- Joins a hollow motor, a strain-wave reducer and the robot's casting on one axis, and keeps the gear grease out of the motor.
- Datum: back face of the reducer's fixed ring; distances toward the motor.
- Fixed ring: Ø110, eight M5 threads on Ø100; grease return hole Ø4 on the same circle, midway between two threads.
- Casting: bore Ø132, shoulder at 14 mm, eight M5 screws from behind on Ø120, at 30°, 70°, 110° and 150° to either side of the grease inlet.
- Motor housing: bore Ø80, four M5 screws on Ø100 between those of the fixed ring, meets at 14 mm; its flange is notched round the heads of the ring's screws.
- Front motor bearing 40 × 52 × 7 from 15 to 22 mm; shaft seal 40 × 47 × 4; O-ring 88 × 1.5.
- The gear's input hub, Ø46, turns down to 9 mm at 3,000 rpm. Its two set screws at 5.5 mm must be reachable.
- Grease enters and leaves from the rim, through two openings in the casting: the outlet lies 90° from the inlet, anticlockwise seen from the reducer, in line with the return hole.
- Torque 280 N m at peak, 590 N m for a moment at an end stop.
- 600 a year.

Reducer, bearing and seal all have to run true to one another, so their seats belong in one turned piece. I use 6061: nothing slides on it, and it saves weight in a moving arm.

The disc is Ø131.9, loose by 0.1 mm in the casting. A 2 mm rim in front centres the reducer, and a boss behind fits the housing's bore and holds the bearing. Between them lie the O-ring recess, a Ø48 room for the turning hub and the seal seat.

Three radial holes with M6 plugs open at the rim, 5.5 mm behind the datum. One brings grease in behind the gear. One lies opposite, and through these two a key reaches the set screws; that is done before the disc goes into the casting, which covers the opposite hole. The third takes grease from the return hole, which has its own small O-ring seat.

At the stop each casting screw sees 590 / (8 × 0.06) = 1,230 N across its axis, which an M5 bears even in shear.

The model, in OpenSCAD:

```openscad
// Motor adapter 32.

$fn = 96;

LEAD_IN = 0.5;
PILOT_PLAY = 0.04;
SEAT_PLAY = 0.1;
BEARING_GRIP = 0.01;
TAP_DRILL = 5;  // M6
CLEARANCE = 5.5;  // M5
DRILL_POINT = 140;

// z runs along the axis toward the output, from the back of the circular spline.
screw = 5;  // in the output ring and the circular spline
spline_d = 110;
spline_pcd = 100;
spline_screws = 8;
adapter_d = 132;
adapter_t = 14;
adapter_pcd = 120;
adapter_screw = 5;
stator_d = 80;
bearing = [40, 52, 7];  // bore, outside, width
seal_d = 47;
o_ring = [88, 1.5];  // bore, cord
nose_d = 36;  // both ends of the rotor shaft
set_screw = 4;
seat_angles = [30, 70, 110, 150];  // of the screws from the casting, on either side of the grease port
drain = [90, 4, 1.5];  // angle from the grease inlet to the outlet; bore and cord of its O-ring

SEAL_W = 4;
SET_SCREW_Z = -5.5;
SEAL_Z = -9.5;
BEARING_Z = -15;
PILOT_H = 2;

hub_d = nose_d + 2 * set_screw + 2;
port = set_screw + 2;
boss_end = BEARING_Z - bearing[2];
shoulder_d = ceil(0.64 * bearing[0] + 0.36 * bearing[1] + 0.2);

eps = 0.01;

function adapter_outside() =
    let (r = (adapter_d - SEAT_PLAY) / 2, boss = (stator_d - PILOT_PLAY) / 2, end = boss_end)
    [
        [boss - LEAD_IN, end],
        [boss, end + LEAD_IN],
        [boss, -adapter_t],
        [r - LEAD_IN, -adapter_t],
        [r, LEAD_IN - adapter_t],
        [r, PILOT_H]
    ];

// Pilot for the circular spline, O-ring recess, room for the wave generator's hub, seal seat.
function adapter_front() =
    let (
        pilot = spline_d / 2,
        gland = o_ring[0] / 2 + o_ring[1],
        deep = -0.8 * o_ring[1],
        hub = hub_d / 2 + 1,
        seal = seal_d / 2
    )
    [
        [pilot + LEAD_IN, PILOT_H],
        [pilot, PILOT_H - LEAD_IN],
        [pilot, 0],
        [gland, 0],
        [gland, deep],
        [hub, deep],
        [hub, SEAL_Z + 0.5],
        [seal, SEAL_Z],
        [seal, SEAL_Z - SEAL_W],
        [shoulder_d / 2, SEAL_Z - SEAL_W]
    ];

function adapter_rear() =
    let (seat = (bearing[1] - BEARING_GRIP) / 2, end = boss_end)
    [
        [shoulder_d / 2, BEARING_Z],
        [seat, BEARING_Z],
        [seat, end + LEAD_IN],
        [seat + LEAD_IN, end]
    ];

// Blind hole down from the origin, with the cone of the drill's point.
module drill(d, depth) {
    point = d / 2 / tan(DRILL_POINT / 2);
    rotate_extrude()
        polygon([[0, eps], [d / 2, eps], [d / 2, -depth], [0, -depth - point]]);
}

// Holes right through the flange, on a bolt circle.
module through(d, pcd, angles) {
    for (a = angles)
        rotate([0, 0, a])
            translate([pcd / 2, 0, -adapter_t - eps])
                cylinder(d = d, h = adapter_t + PILOT_H + 2 * eps);
}

// Radial way from the outside to the diameter inner, tapped for a plug.
module way(angle, inner) {
    rotate([0, 0, angle])
        translate([adapter_d / 2, 0, SET_SCREW_Z])
            rotate([0, 90, 0]) {
                translate([0, 0, -port - 2])
                    cylinder(d = port, h = port + 2 + eps);
                drill(TAP_DRILL, (adapter_d - inner) / 2);
            }
}

// Grease goes in on +x, behind the gear. Its only way on is through the teeth, to the gap round the cup; from there the reducer's drain leads it back
// to the outlet, which lies under a plug in the casting like the inlet. The inlet and the way opposite also lead to the wave generator's set screws.
module adapter_holes() {
    // Circular spline screws
    through(CLEARANCE, spline_pcd, [for (k = [0 : spline_screws - 1]) 22.5 + 360 * k / spline_screws]);

    // Motor screws
    through(screw, spline_pcd, [45, 135, 225, 315]);

    // Screws from the casting
    through(adapter_screw, adapter_pcd, [for (a = seat_angles, side = [-1, 1]) side * a]);

    // Drain, with its O-ring seat
    rotate([0, 0, drain[0]])
        translate([spline_pcd / 2, 0, -0.8 * drain[2]]) {
            cylinder(d = drain[1] + 2 * drain[2], h = 0.8 * drain[2] + eps);
            drill(drain[1], -SET_SCREW_Z - 0.8 * drain[2]);
        }

    way(0, hub_d);  // inlet
    way(180, hub_d);  // key
    way(drain[0], spline_pcd - drain[1] - 2);  // outlet
}

difference() {
    rotate_extrude($fn = 360)
        polygon(concat(adapter_outside(), adapter_front(), adapter_rear()));
    adapter_holes();
}
```
